A 6 mm spray hose runs beneath a drone's 30 mm arm tube and must not flap in the rotor's downwash. Provide a holder that goes on from below after the arm is built, since both tube ends are then closed off, needs no hole in the tube, lets the hose slide lengthwise as the arm folds, and can be secured by a 2.5 x 160 mm cable tie; the hose comes from a guide 26.5 mm below the tube's axis, and four holders per machine make 1,200 a year.

It has to open over a finished tube and close again, so I make it a C-shaped spring with an eye below, moulded in unfilled PA6, which bends without cracking.

The C wraps 250 degrees of the tube. Its mouth is about 24 mm wide, so the arms must spread to pass 30 mm and then snap back. The bore is 0.3 mm under the tube's size and grips before the tie is on. Walls are 1.5 mm, thin enough to flex, and the clip is 14 mm wide, which leaves ample room for the tie.

The eye has a 6.4 mm bore, so the hose slides. Its centre lies 20 mm below the tube's axis, which keeps 2 mm of air between hose and tube. Eye and ring overlap by 1 mm and so join directly, about 5 mm wide; the 3 mm web in the program lies wholly within them and adds nothing. All faces draft half a degree both ways from the middle, so a plain two-part mould releases it without slides.

The model, in CadQuery:

```python
"""Arm clip."""

from math import radians, sin, tan
import cadquery as cq

TUBE_D = 30
MOULD_DRAFT = 0.5
CLIP_W, CLIP_T, CLIP_WRAP, CLIP_GRIP = 14, 1.5, 250, 0.15
ARM_CLIP_EYE = 20


def spin(profile):
    """Revolves a half section of (diameter, z) about z."""
    return (
        cq.Workplane("XZ")
        .polyline([(d / 2, z) for d, z in profile])
        .close()
        .revolve(360, (0, 0, 0), (0, 1, 0))
    )


tube = TUBE_D
hose = 6
eye = ARM_CLIP_EYE

lean = CLIP_W / 2 * tan(radians(MOULD_DRAFT))


def ring(d, grow):
    return [
        (0, -CLIP_W / 2),
        (d + 2 * grow * lean, -CLIP_W / 2),
        (d, 0),
        (d + 2 * grow * lean, CLIP_W / 2),
        (0, CLIP_W / 2),
    ]


clip = (
    spin(ring(tube + 2 * CLIP_T - 2 * CLIP_GRIP, -1))
    .union(spin(ring(hose + 0.4 + 2 * CLIP_T, -1)).translate((0, -eye, 0)))
    .cut(spin(ring(tube - 2 * CLIP_GRIP, 1)))
    .cut(spin(ring(hose + 0.4, 1)).translate((0, -eye, 0)))
)

mouth = tube / 2 * sin(radians(180 - CLIP_WRAP / 2))


def mouth_outline(gain):
    return [
        (s * (mouth + gain + k * 4), tube / 4 + k * 16)
        for s, k in ((-1, 0), (1, 0), (1, 1), (-1, 1))
    ]


for side in (-1, 1):
    clip = clip.cut(
        cq.Workplane("XY")
        .polyline(mouth_outline(-0.4))
        .close()
        .workplane(offset=side * CLIP_W / 2)
        .polyline(mouth_outline(lean - 0.4))
        .close()
        .loft(ruled=True)
    )

result = clip
```
